On the front of a table tennis launcher, this label hides the edges of a display and leaves the digits readable from across the table. It sticks to a flat pad of 76 × 40 mm, which will be recessed to suit it. Seen from the front and measured from the pad's centre, the display's face is 30.2 × 10 mm, centred 15 mm right and 10.5 mm down. An infrared receiver 5 mm wide sits 3 mm left and 5.5 mm up and needs a clear view forwards. Fingers and balls touch the label; use is indoors. The yearly number is 30,000.

The label carries no load; it has to lie flat, resist scratching and cost little. Adhesive-backed polycarbonate film, 0.5 mm thick, does that if it is bought with a hard-coated face; bare polycarbonate scratches easily. A steel-rule die cuts outline and windows in one stroke, so their positions cannot drift apart.

At 73 × 37 mm it leaves a 1.5 mm border of the pad all round, and 2 mm corners are less easily picked up by a fingernail.

The digit window is 29 × 8.8 mm, so the film covers 0.6 mm of the display's face on all four sides. A window as high as the face, 10 mm, would leave the two long edges bare; 8.8 mm hides them and still clears the digits, which are about 7 mm high. Below the window 3.6 mm of film remains, enough to handle and stick without tearing. The receiver looks through an open slot, 5 × 8 mm, because dark film in front of it would cost range.

CAD program (CadQuery, mm):

```python
"""Front panel. Self-adhesive film, with windows for the digits and the infrared receiver."""

import cadquery as cq

PANEL_W, PANEL_H, PANEL_T, PANEL_Z = 73, 37, 0.5, 33
DIGITS_AT = (15, 22.5)
DIGITS_WINDOW = (29, 8.8)  # hides 0.6 of the display's face all round
EYE_AT, EYE_WINDOW = (-3, 38.5), (5, 8)

digits = (
    cq.Workplane("XY")
    .box(*DIGITS_WINDOW, PANEL_T, centered=(True, True, False))
    .edges("|Z")
    .fillet(0.5)
    .translate((DIGITS_AT[0], DIGITS_AT[1] - PANEL_Z, 0))
)
eye = (
    cq.Workplane("XY")
    .center(EYE_AT[0], EYE_AT[1] - PANEL_Z)
    .slot2D(EYE_WINDOW[1], EYE_WINDOW[0], 90)
    .extrude(PANEL_T)
)

panel = (
    cq.Workplane("XY")
    .box(PANEL_W, PANEL_H, PANEL_T, centered=(True, True, False))
    .edges("|Z")
    .fillet(2)
    .cut(digits)
    .cut(eye)
)

result = panel
```
